We need the member that carries the rear edge of a sprayer's liquid tank and the front edge of its control box. It is welded between two frame rails, inner faces 606 mm apart, with its top flush with theirs.

Take the tank tray's rear wall as datum. M6 screws come down from above in two rows: the tray's at 14.5 mm behind the datum, at -165, 55 and 165 mm from the machine's middle; the box's at 46 mm, at ±200 mm. There is no access from below once the machine is built.

Room: from the datum to a pump 81 mm behind it, and 50 mm down from the top face, where hoses pass. Just under the box's floor there is less: at ±150 mm two nuts hang 2 mm below the top face, and they begin 61.5 mm behind the datum. The load is 500 N at rest, three times that on rough ground. It gets mud and spray. 50 a year.

Two screw rows 31.5 mm apart need a wide, flat top, and the hoses below ask for a shallow section. A 60 x 30 x 2 tube laid flat gives both. It starts 1 mm behind the tray wall, so the rows sit 13.5 and 15 mm in from its edges. Its rear edge is at 61 mm, 0.5 mm short of the nuts under the box; the box is screwed to this same tube, so the gap does not hang on where the tube is welded.

If the whole 1,500 N stood in the middle, the moment would be 1,500 x 0.606/4 = 227 N m. With a section modulus of 3,390 mm³ that is 67 MPa, well inside S235. An open channel of the same size would twist under the two offset rows.

Nobody can hold a nut inside a closed tube, so the five holes are 9 mm, for M6 rivet nuts, and go through the top wall only. The bottom wall stays whole.

The piece is sawn to 606 mm and drilled in a jig. It is coated after welding.

The part in CadQuery (millimetres):

```python
"""Tank cross member, about its own middle: x to the machine's left, y to the rear, z up.

The rear face of the tray's wall is at y = -31, the top face at z = 15.
"""

import cadquery as cq

RIVET_NUT_D = 9
RAIL = (30, 60, 2)
RAIL_X = 318
TANK_CROSS = (60, 30, 2)
CROSS_L = 2 * RAIL_X - RAIL[0]
TANK_CROSS_Y = 223
TANK_L = 340
TANK_Y = 15
TANK_PLAY = 4
TRAY_IN = TANK_L / 2 + TANK_PLAY
TANK_BOLT_Y = TRAY_IN + 17.5
TRAY_BOLTS_X = (-165, 55, 165)
BOX_Y = 362.5
BOX_BOLTS = [(x, -124.5) for x in (-200, 200)]

TANK_CROSS_HOLES = [(x, TANK_Y + TANK_BOLT_Y - TANK_CROSS_Y) for x in TRAY_BOLTS_X] + [
    (x, BOX_Y + y - TANK_CROSS_Y) for x, y in BOX_BOLTS
]

w, h, wall = TANK_CROSS
bore = cq.Workplane("XY").box(CROSS_L, w - 2 * wall, h - 2 * wall).edges("|X").fillet(wall)

result = (
    cq.Workplane("XY")
    .box(CROSS_L, w, h)
    .edges("|X")
    .fillet(2 * wall)
    .cut(bore)
    # holes in the top wall of the tube
    .copyWorkplane(cq.Workplane("XY", origin=(0, 0, h / 2)))
    .pushPoints(TANK_CROSS_HOLES)
    .hole(RIVET_NUT_D, 3 * wall)
)
```
